Anyone near a robotic mower must be able to stop it with a slap on its top. This is the red part that they hit.

- It sits in a recess of 38 x 106 mm. Heights are from the recess floor.
- Two guide bores, 84 mm apart along the recess, are 7.05 mm wide at +7.5 and flare to 7.8 mm at -13.5, where they end.
- Round each guide stands a spring, 12 mm outside and 12 mm long at rest. The pair gives 7 N at rest and 13 N when pressed.
- Under each guide a ring magnet with washers is held by a 2.9 x 16 mm screw, 6.3 mm of which lies in the stack. At rest the stack touches the guide's end and stops the upward travel.
- Travel is 4 mm, ending on the recess floor. A push at either end alone must move that end's magnet.
- It should stand clearly above the frame, whose top is at +14.
- Outdoors, in sun and rain; 20,000 a year.

A slap can land anywhere, so the button is one long cap, 36 x 104 mm, with a stem near each end. There is 1 mm of play all round in the recess. The stems taper from 6.9 mm to 6.3 mm while the bores flare, so one end can sink while the other stays up.

The rim rests at +4 and meets the floor after 4 mm, so a hard blow goes into the frame and not into the springs. The crown reaches +22, 8 mm above the frame, and falls away toward both ends.

Each stem runs down to -13.5, flush with its guide's end. A pilot hole from below takes the screw that holds the magnet; 9.7 mm of thread bites. Thin cross ribs at +12 press on the springs.

I mould it in ASA, red right through, so scratches and sun don't hide what it is. The wall is 2.2 mm, and 1.9 mm on the slopes at both ends. Cap, stems and seats all pull along one line, so the mould needs no slides.

The model, in build123d:

```python
"""Stop button, at rest. The recess floor is at z = 246, and the recess runs along y."""

import math
from build123d import *

ADD, CUT, KEEP = Mode.ADD, Mode.SUBTRACT, Mode.INTERSECT
DRAFT = 1
SMALL_PILOT = 2.3
STOP_SIZE = (36, 104)
STOP_FLOOR = 246
STOP_TRAVEL = 4
STOP_STEM = 42
STOP_SEAT = 258
STOP_FOOT = 232.5


def outline(points, plane=Plane.XY, r=0):
    """A closed outline. A third number in a point rounds that corner; r rounds all others."""
    turn = sum(a[0] * b[1] - a[1] * b[0] for a, b in zip(points, [*points[1:], points[0]]))
    with BuildSketch(plane) as sketch:
        with BuildLine():
            Polyline(*[p[:2] for p in points[::1 if turn > 0 else -1]], close=True)
        make_face()
        for p in points:
            if radius := p[2] if len(p) > 2 else r:
                fillet(sketch.vertices().sort_by_distance((*p[:2], 0))[0], radius)
    return sketch.sketch.face()


def level(z):
    return Plane.XY.offset(z)


def oblong(x0, x1, y0, y1, z, r=0):
    return outline([(x0, y0), (x1, y0), (x1, y1), (x0, y1)], level(z), r)


def pin(d, z0, z1, draft=0.0, mode=ADD):
    """A round boss or hole at the current locations: d across at z0, narrowing toward z1 by its draft."""
    tip = d - 2 * abs(z1 - z0) * math.tan(math.radians(draft))
    plane = Plane((0, 0, z0), (1, 0, 0), (0, 0, z1 - z0))
    add(Solid.make_cone(d / 2, tip / 2, abs(z1 - z0), plane) if draft else Solid.make_cylinder(d / 2, abs(z1 - z0), plane), mode=mode)


def block(sketch, height, draft=DRAFT, mode=ADD):
    """An extrusion at the current locations, which narrows by its draft."""
    add(extrude(sketch, height, taper=draft, mode=Mode.PRIVATE), mode=mode)


def button_body(wall):
    long, wide = (v / 2 - wall for v in STOP_SIZE)
    with BuildPart() as body:
        with BuildSketch(Plane.YZ):
            with BuildLine():
                ThreePointArc((-43, 265.5 - wall), (0, 268 - wall), (43, 265.5 - wall))
                Polyline((43, 265.5 - wall), (55, 259 - wall), (55, 240), (-55, 240), (-55, 259 - wall), (-43, 265.5 - wall))
            make_face()
        extrude(amount=25, both=True)
        block(oblong(-long, long, -wide, wide, STOP_FLOOR + STOP_TRAVEL, 4 - wall), 20, 2, KEEP)
    return body.part


with BuildPart() as button:
    add(button_body(0))
    fillet([e for e in button.edges() if e.center().Z > 259 and abs(e.center().X) > 17], 1.5)
    add(button_body(2.2), mode=CUT)
    with GridLocations(0, 2 * STOP_STEM, 1, 2):  # guide stems and spring seats
        block(oblong(-6.5, 6.5, -0.8, 0.8, 264.5), STOP_SEAT - 264.5)
        pin(6.9, 264, STOP_FOOT, 0.55)
        pin(SMALL_PILOT + 0.25, STOP_FOOT, 261.2, 0.52, CUT)

result = button.part
```
